- Two upright plates, 50 mm apart, form each end of a router's base. This piece closes the gap along their top and sides, and is what the buyer sees.
- The plates' outline is 744 wide with top corners of 88 radius; from 104 down, ears at both sides widen it to 840. Heights count down from their top edge.
- Four 12 mm bars between the plates have their tops at 6, and stand 75 and 225 either side of the middle.
- At each side an upright seat faces outward, 366 from the middle, with an M4 thread at 114, midway between the plates. A flat foot blocks the gap from 133 down.
- No load but a leaning hand; wood dust.
- 400 pieces a year.

A single strip of 2 mm DC01 sheet does the job, laser-cut and then rolled at both shoulders. Folded corners would not follow the plates' 88 mm curve.

The strip is 49 wide, so it drops into the 50 mm gap with 0.5 mm each side. Above the ears its outer face lies 4 mm inside the plates' edges: 736 across, with an 84 mm outer radius. A small error in rolling then shows as a shadow line and not as a step. At 2 mm thick it rests on the bars, 6 below the edge.

The legs end 129 below the plates' top, 4 above the foot. One 4.5 mm hole in each leg takes the M4 screw. The finish is blue paint.

The part in CadQuery (millimetres):

```python
"""End trim. Its top face is at z = 0, which is 4 below the plates' top edge.

PLATE_TOP_Z, TRIM_END_Z and TRIM_SCREW_Z count up from the floor.
"""

import cadquery as cq

CLEARANCE = {3: 3.4, 4: 4.5, 5: 5.5, 6: 6.6, 8: 9, 10: 11, 12: 13.5}
PLATE_TOP_Z = 779
PLATE_SIDE_X = 372
SHOULDER_R = 88
TRIM_T, TRIM_W, TRIM_SET_BACK, TRIM_END_Z, TRIM_SCREW_Z = 2, 49, 4, 650, 665

TRIM_X, TRIM_H = PLATE_SIDE_X - TRIM_SET_BACK, PLATE_TOP_Z - TRIM_SET_BACK - TRIM_END_Z


def shouldered(inset):
    """A block with rounded shoulders, inset from the trim's outer face at the top and sides."""
    return (
        cq.Workplane("XY", origin=(0, 0, -TRIM_H))
        .box(2 * (TRIM_X - inset), TRIM_W, TRIM_H - inset, centered=(True, True, False))
        .edges("|Y and >Z")
        .fillet(SHOULDER_R - TRIM_SET_BACK - inset)
    )


def make_end_trim():
    screw_holes = (
        cq.Workplane("YZ", origin=(0, 0, TRIM_SCREW_Z - TRIM_END_Z - TRIM_H))
        .circle(CLEARANCE[4] / 2)
        .extrude(PLATE_SIDE_X, both=True)
    )
    return shouldered(0).cut(shouldered(TRIM_T)).cut(screw_holes)


result = make_end_trim()
```
